Four short posts hold an XY gantry above an optical breadboard. This part closes each post at both ends, with one drawing for foot and head: eight a gantry, 800 a year.

Interfaces, centred on the part:
- Post: 50 mm square, with M6 threads on a 25 × 25 square.
- Breadboard, under the foot: M6 holes at 75 × 50.
- Linear stage, on the head: 64 mm wide, flat underside, laid along the 75 direction. Its M6 screws come down at 50 × 25 and reach 6 mm below it.

Nothing may stand proud of the face away from the post. Across the stage, stay within 75 mm. The worst load is 400 N down, with 120 N along the stage at 100 mm above the board. Dry indoor use.

One plate has to serve two faces, so it carries both hole patterns. I mill it from 6061-T6 flat bar, 95 × 65 × 9.5 mm, in two set-ups, and anodise it.

The post's screws have low heads, 4 mm high, in recesses 4.5 mm deep. They end 0.5 mm below the face, with 5 mm of metal under each head. The stage's threads go right through, so all 6 mm of a screw engages. Four more M6 threads at 75 × 25 have no set use.

The foot holes are 7 mm, which gives an M6 screw 0.5 mm each way to align the gantry. They keep 4 mm of metal to the long edge. The side load tips the foot with 120 × 100 = 12 N m; over the 75 mm pitch that is 160 N, shared by two screws. The corners are clipped by 5.5 mm.

The part in CadQuery (millimetres):

```python
"""Riser plate. Foot and head of a riser; z = 0 is the face away from the column."""

import cadquery as cq

GRID = 25
CLEAR = {2: 2.2, 2.5: 2.9, 3: 3.4, 6: 6.6}
COUNTERBORE = {3: 6, 6: 11}
CLIP, CLIP_R = 5.5, 2  # the clip at each corner, and the radius at both its ends
RISER_L, RISER_W, PLATE_T = 95, 65, 9.5
FOOT_HOLE = 7
COLUMN_SINK = 4.5


def four(a, b):
    """The corners of a rectangle a by b."""
    return [(i * a / 2, j * b / 2) for i, j in ((-1, -1), (1, -1), (1, 1), (-1, 1))]


FOOT_HOLES = four(3 * GRID, 2 * GRID)
RISER_TAPS = four(2 * GRID, GRID) + four(3 * GRID, GRID)
COLUMN_HOLES = four(GRID, GRID)


result = (
    cq.Workplane("XY")
    .box(RISER_L, RISER_W, PLATE_T, centered=(True, True, False))
    .edges("|Z")
    .chamfer(CLIP)
    .edges("|Z")
    .fillet(CLIP_R)
    .faces("<Z")
    .workplane(origin=(0, 0, 0))
    .pushPoints(FOOT_HOLES)
    .hole(FOOT_HOLE)
    .pushPoints(RISER_TAPS)
    .hole(6)
    .pushPoints(COLUMN_HOLES)
    .cboreHole(CLEAR[6], COUNTERBORE[6], COLUMN_SINK)
)
```
